- Sits on a quadcopter's deck, carries an action camera and covers a satellite positioning module, which must see the sky through it.
- Datum: craft's centre on the deck's top; x left, y aft, mm.
- Camera foot: two fingers 3 thick, 3.2 apart; M5 thumb screw across the craft at y -28, height 14.3.
- Module 12 x 17 x 5 on the deck, centred at y 11.5. Its cable rises through the deck at y 23.5.
- M3 screws into the deck at (±10.5, -72) and (±22.5, 32).
- Camera cheeks stand 27 apart at the nose. Side cowls begin at x ±7.8 from y -66 to -14.
- The 150 g camera pulls up to 15 N any way, 30 above its screw.
- 300 a year, outdoors.

The module needs a cover that lets radio through, and 300 a year won't repay a mould, so this is a PETG print on its flat underside.

Three ribs of 3 mm with 3.2 mm slots take the camera's fingers, with a 5.3 mm hole for the screw. The slots end 3 mm above the deck. There the pull makes 15 x 41.3 = 620 N mm. Counting only 30 mm of each rib's length, that is 620 / 135 = 4.6 MPa across the layers, little for PETG.

The ribs run nearly the whole length and slope down aft over the module. Its pocket is 12.4 mm wide and 5.3 mm high, runs aft over the cable's opening and needs print support. The slots stop 1.2 mm above it.

A 3 mm foot at the nose, 26.6 mm wide, fits between the cheeks and takes two screws. Thin wings aft take the other two. The boss on the rear slope is trim.

The part in build123d (millimetres):

```python
"""Spine. Three ribs that take an action camera's foot, with the nose foot and the rear wings; the GPS module lies under its rear slope."""

import math
from build123d import *

INNER_POST = (22.5, 32)
BRACE_ROOT = (10.5, 72)
CAGE_HALF = 13.5
GAP = 0.2
RIB_T = 3
FINGER_SLOT = 3.2
MOUNT_HOLE = 5.3
MOUNT_AT = (-28, 14.3)
SPINE_W = 3 * RIB_T + 2 * FINGER_SLOT
SPINE_NOSE, SPINE_PEAK, SPINE_TAIL, SPINE_END_W, SPINE_STRAIGHT = (-80.6, 6.3), (-27, 21.3), (42.5, 2.4), 13.6, (-58, 22)
FOOT_T = 3
WING_T = 2.2
GPS, GPS_Y, GPS_LEAD_Y, GPS_LEAD_HOLE = (12, 17, 5), 11.5, 23.5, 6.5  # on the deck, with only the spine's plastic between it and the sky
LOW = (Align.CENTER, Align.CENTER, Align.MIN)


def rounded(*corners):
    """A polygon whose corners are (x, y) or (x, y, radius)."""
    with BuildSketch() as sketch:
        Polygon(*[c[:2] for c in corners], align=None)
        for x, y, radius in (c for c in corners if len(c) == 3):
            fillet(sketch.vertices().sort_by_distance((x, y, 0))[0], radius)
    return sketch.sketch


def both_sides(*half):
    """The corners of one side, followed by their mirror images."""
    return [*half, *[(-c[0], *c[1:]) for c in reversed(half) if c[0]]]


def pair(x, y):
    return [(x, y), (-x, y)]


def prism(corners, low, high, plane=Plane.XY):
    """A polygon drawn on a plane and extruded from low to high."""
    outline = rounded(*corners)
    with BuildPart() as part:
        with BuildSketch(plane.offset(low)):
            add(outline)
        extrude(amount=high - low)
    return part.part


def facets(*points):
    """A faceted lump over its corner points."""
    with BuildPart() as part:
        ConvexPolyhedron(points)
    return part.part


half, end, (x, y), (front, rear) = SPINE_W / 2, SPINE_END_W / 2, INNER_POST, SPINE_STRAIGHT
ridge = prism([(SPINE_NOSE[0], 0), (SPINE_TAIL[0], 0), SPINE_TAIL, (*SPINE_PEAK, 8), SPINE_NOSE], -half, half, Plane.YZ)
plan = prism(both_sides((end, SPINE_NOSE[0]), (half, front), (half, rear), (end, SPINE_TAIL[0])), 0, SPINE_PEAK[1])
foot = prism(both_sides((end + 1.6, SPINE_NOSE[0]), (CAGE_HALF - GAP, -76.5), (CAGE_HALF - GAP, -68.2), (end, -66.6)), 0, FOOT_T)
wings = prism(both_sides((end, end + 5), (x + 5, y + 0.5, 3.5), (16.5, SPINE_TAIL[0], 2)), 0, WING_T)
swell = facets(*[(s * a, b, c) for s in (1, -1) for a, b, c in ((end, 12, WING_T), (end, 14.5, 4.4), (end, 33, 4.4), (end, 41.5, WING_T), (18, 23.2, WING_T), (18, 38, WING_T))])
fall = math.atan2(SPINE_PEAK[1] - SPINE_TAIL[1], SPINE_TAIL[0] - SPINE_PEAK[0])
slope = Plane((0, *SPINE_TAIL), (1, 0, 0), (0, math.sin(fall), math.cos(fall)))
boss = rounded(*both_sides((2.6, -3.3), (5.6, -8.3), (3.4, -13.5), (3.6, -18.5, 1.5), (1.6, -21, 1.5)))
start, ceiling = GPS_Y - GPS[1] / 2 - GAP, GPS[2] + 0.3
slot = rounded((SPINE_NOSE[0], FOOT_T), (start - 5, FOOT_T), (start - 1.5, ceiling + 1.2), (rear, ceiling + 1.2), (rear, 30), (SPINE_NOSE[0], 30))
with BuildPart() as spine:
    add(ridge)
    add(plan, mode=Mode.INTERSECT)
    add([foot, wings, swell])
    with BuildSketch(Plane.YZ.offset(RIB_T / 2), Plane.YZ.offset(-RIB_T / 2 - FINGER_SLOT)):
        add(slot)
    extrude(amount=FINGER_SLOT, mode=Mode.SUBTRACT)
    with BuildSketch(slope):
        add(boss)
    extrude(amount=2)
    with BuildSketch(slope.offset(2)):  # a ring of three slots, and a round recess
        with Locations((0, -8.5)):
            Circle(3.6)
            Circle(2.5, mode=Mode.SUBTRACT)
            with PolarLocations(3, 3, 90):
                Rectangle(2, 1.4, mode=Mode.SUBTRACT)
        with Locations((0, -17.4)):
            Circle(1.7)
    extrude(amount=-1.8, mode=Mode.SUBTRACT)
    with Locations((0, start)):
        Box(GPS[0] + 2 * GAP, GPS_LEAD_Y + GPS_LEAD_HOLE / 2 - start, ceiling, align=(Align.CENTER, Align.MIN, Align.MIN), mode=Mode.SUBTRACT)
    with Locations(*pair(x, y), *pair(BRACE_ROOT[0], -BRACE_ROOT[1])):
        Cylinder(1.7, FOOT_T, align=LOW, mode=Mode.SUBTRACT)
    with Locations(Plane.YZ * Pos(*MOUNT_AT)):
        Cylinder(MOUNT_HOLE / 2, SPINE_W, mode=Mode.SUBTRACT)

result = spine.part
```
